- Joins a drone's pusher motor to the end of its nylon tail.
- Datum: the motor's face and axis; z negative toward the tail.
- Motor: base 54 mm in diameter, four M4 threads on a 30 mm circle, at 45°. Its screws come from the tail's side, with 7 mm heads.
- Three motor leads of 5.3 mm pass through the middle.
- Tail: its flat end is at z -4. The socket in it is 44.3 × 40.3 mm with 6 mm corners, 21 deep.
- Four M4 × 12 screws come in from the sides at z -14, two on each side, 8 mm above and below the axis. Their heads seat 29 mm from it.
- Thrust is 100 N toward the tail; torque 4.5 N·m at the peak.
- The motor runs warm for three hours on end.
- 100 a year.

A warm motor on a nylon tail calls for metal between them, and the side screws need threads that last. The mount is milled from 6061 plate in two set-ups, then cross-drilled and tapped.

The flange is 54 mm in diameter, like the motor's base, and 4 mm thick. Thrust presses it flat against the tail's end, so no screw carries it. Behind it a rectangular plug of 44 × 40 mm, 20 mm long, fits the socket with 0.15 mm a side. Being rectangular, it takes the torque on its flanks.

The plug is hollow with 4 mm walls. Each side screw reaches 5 mm past the outer face, so it uses the wall's full thread. The cavity of 36 × 32 mm leaves about 2 mm beside the motor screws' heads, and its 4.5 mm corners suit an end mill. A 16 mm hole passes the three leads, which need 11.4 mm as a bundle.

CAD program (FreeCAD, mm):

```python
"""Motor mount."""

import math
import FreeCAD as App
import Part
from FreeCAD import Vector

HULL = [(0, 0, 236, 236, 236, 0), (40, 53, 191, 236, 280, 0), (140, 90, 148, 224, 328, 0), (290, 112, 126, 198, 358, 5),
        (450, 123, 119, 172, 368, 21), (620, 127, 119, 161, 368, 31), (780, 120, 129, 163, 357, 44), (900, 79, 144, 180, 346, 20),
        (1050, 53, 166, 214, 333, 5), (1250, 42, 196, 252, 319, 0), (1430, 39, 214, 268, 312, 0), (1600, 34, 226, 274, 308, 0)]
HULL_END = HULL[-1][0]
THRUST_Z, MOUNT_FLANGE, MOUNT_D, MOUNT_PLUG, MOUNT_WALL = 277, 4, 54, (44, 40, 20), 4
MOUNT_SCREW_Y = 1590
MOUNT_SCREW_Z = (THRUST_Z - 8, THRUST_Z + 8)
PUSH_PCD = 30
CLEAR = {2.2: 2.4, 2.9: 3.2, 3: 3.4, 4: 4.5, 5: 5.5}


def polar(radius, degrees):
    return radius * math.cos(math.radians(degrees)), radius * math.sin(math.radians(degrees))


def rod(d, start, end):
    way = Vector(*end) - Vector(*start)
    return Part.makeCylinder(d / 2, way.Length, Vector(*start), way)


def bolt_circle(pcd, first=0):
    return [polar(pcd / 2, first + 90 * k) for k in range(4)]


def rounded_block(width, height, length, radius, bottom):
    block = Part.makeBox(width, height, length, Vector(-width / 2, -height / 2, bottom))
    uprights = [e for e in block.Edges if abs(e.CenterOfMass.z - (bottom + length / 2)) < 1e-4]
    return block.makeFillet(radius, uprights)


MOUNT_BORE, MOUNT_CORNERS = 16, (7, 4.5)

width, height, length = MOUNT_PLUG
bottom = -MOUNT_FLANGE - length

flange = Part.makeCylinder(MOUNT_D / 2, MOUNT_FLANGE, Vector(0, 0, -MOUNT_FLANGE))
plug = rounded_block(width, height, length, MOUNT_CORNERS[0], bottom)
plug = plug.makeChamfer(0.5, [e for e in plug.Edges if abs(e.CenterOfMass.z - bottom) < 1e-4])
plug = plug.cut(rounded_block(width - 2 * MOUNT_WALL, height - 2 * MOUNT_WALL, length, MOUNT_CORNERS[1], bottom))
mount = flange.fuse(plug).removeSplitter()

holes = [rod(MOUNT_BORE, (0, 0, bottom - 1), (0, 0, 1))]
holes += [rod(CLEAR[4], (x, y, bottom - 1), (x, y, 1)) for x, y in bolt_circle(PUSH_PCD, 45)]
holes += [rod(4, (-width, THRUST_Z - z, MOUNT_SCREW_Y - HULL_END - MOUNT_FLANGE), (width, THRUST_Z - z, MOUNT_SCREW_Y - HULL_END - MOUNT_FLANGE)) for z in MOUNT_SCREW_Z]
for hole in holes:
    mount = mount.cut(hole)

result = mount
Part.show(result)
```
